Eight small supports on each crop-spraying drone, 2,400 a year, hold the skirts of two light plastic hoods that come off at every service. Each stands on a level plate and is held by an M4 screw from below, 18 mm inward from the line where the skirt's inner face crosses the level of the plate's top. The plate itself ends 6 to 7 mm short of that line. The skirt leans inward by 3° and is held by an M4 screw from outside, 16 mm above the plate. Nobody can get a hand or a spanner inside once the hood is on, and the load is only the hood's weight, its shaking and a tug by hand, in spray mist and wash water.

Both screws are driven from outside, so the threads have to stay put in the bracket. That suggests an angle of thin sheet with a pressed-in nut in each leg. I laser-cut it from 2 mm 5052, which bends without cracking, and fold it to 87° instead of 90°, so that the upright lies flat against the leaning skirt.

The two 5.4 mm holes take M4 clinch nuts. One is 18 mm along the foot, the other 16 mm up the upright, which keeps both nuts clear of the bend with its 2 mm inside radius. The strip is 14 mm wide: a nut's head is about 8 mm across, so 3 mm of metal is left on each side. The foot is 26 mm long and the upright 24 mm, which gives each nut 8 mm from its centre to the end. Anodising deals with the wet on the sheet. The nuts must be stainless steel, and are pressed in after anodising, as the bath would attack them.

The part in build123d (millimetres):

```python
"""Cover bracket."""

import math
from build123d import *

ARM_Z = 580  # middle of the drone's frame over the floor; the plate's top, KEEL, lies half a BOX lower
COVER_WALL = 2
COVER_DRAFT = 3
BOX = 40
SHEET = 2
KEEL = ARM_Z - BOX / 2
CLINCH_HOLE = 5.4
COVER_SCREW_Z = 576
TAB_W, TAB_FOOT, TAB_H, TAB_HOLE = 14, 26, 24, 18  # cover brackets
CUT = Mode.SUBTRACT


def sin(a):
    return math.sin(math.radians(a))


def cos(a):
    return math.cos(math.radians(a))


def tan(a):
    return math.tan(math.radians(a))


def outline(points, radius=0):
    """A face through (x, y) or (x, y, corner radius)."""
    corners = []
    for a, b, c in zip([points[-1], *points], points, [*points[1:], points[0]]):
        p, r = Vector(b[:2]), b[2] if len(b) > 2 else radius
        u, v = (Vector(a[:2]) - p).normalized(), (Vector(c[:2]) - p).normalized()
        half = u.get_angle(v) / 2
        corners.append([p + u * (r / tan(half)), p + (u + v).normalized() * (r / sin(half) - r), p + v * (r / tan(half))] if r else [p])
    edges = []
    for corner, following in zip(corners, [*corners[1:], corners[0]]):
        edges += [Edge.make_three_point_arc(*corner)] if len(corner) == 3 else []
        edges.append(Edge.make_line(corner[-1], following[0]))
    face = Face(Wire(edges))
    return face if face.normal_at().Z > 0 else -face


def turned(profile, axis=Axis.Z):
    """A solid of revolution through (radius, place along the axis)."""
    across = Vector(0, 1, 0) if axis == Axis.X else Vector(1, 0, 0)
    return Solid.revolve(Face(Wire.make_polygon([across * r + axis.direction * h for r, h in profile])), 360, axis)


def rod(d, start, way, length):
    return Solid.make_cylinder(d / 2, length, Plane(start, z_dir=way))


def hole(at, along, d, depth, tap=False, sink=0):
    """One line of a piece's hole table; a tapped hole is drawn at its thread's diameter."""
    return dict(at=tuple(at), along=tuple(along), d=d, depth=depth, tap=tap, sink=sink)


def drilled(holes, overrun=0):
    sinks = [Plane(h["at"], z_dir=h["along"]) * turned([(0, -1), (h["sink"] / 2 + 1, -1), (0, h["sink"] / 2)]) for h in holes if h["sink"]]
    return [rod(h["d"], Vector(h["at"]) - Vector(h["along"]) * overrun, h["along"], h["depth"] + 2 * overrun) for h in holes] + sinks


def cover_bracket_holes():
    up = (COVER_SCREW_Z - COVER_WALL * sin(COVER_DRAFT) - KEEL) / cos(COVER_DRAFT)
    return [hole((TAB_HOLE, 0, 0), (0, 0, 1), CLINCH_HOLE, SHEET), hole((up * sin(COVER_DRAFT), 0, up * cos(COVER_DRAFT)), (cos(COVER_DRAFT), 0, -sin(COVER_DRAFT)), CLINCH_HOLE, SHEET)]


a, top = COVER_DRAFT, Vector(sin(COVER_DRAFT), cos(COVER_DRAFT)) * TAB_H
section = [(0, 0, 2 * SHEET), (TAB_FOOT, 0), (TAB_FOOT, SHEET), (SHEET / tan(45 - a / 2), SHEET, SHEET), (top.X + SHEET * cos(a), top.Y - SHEET * sin(a)), (top.X, top.Y)]
with BuildPart() as part:
    extrude(Plane.XZ * outline(section), TAB_W / 2, both=True)
    add(drilled(cover_bracket_holes()), mode=CUT)

result = part.part
```
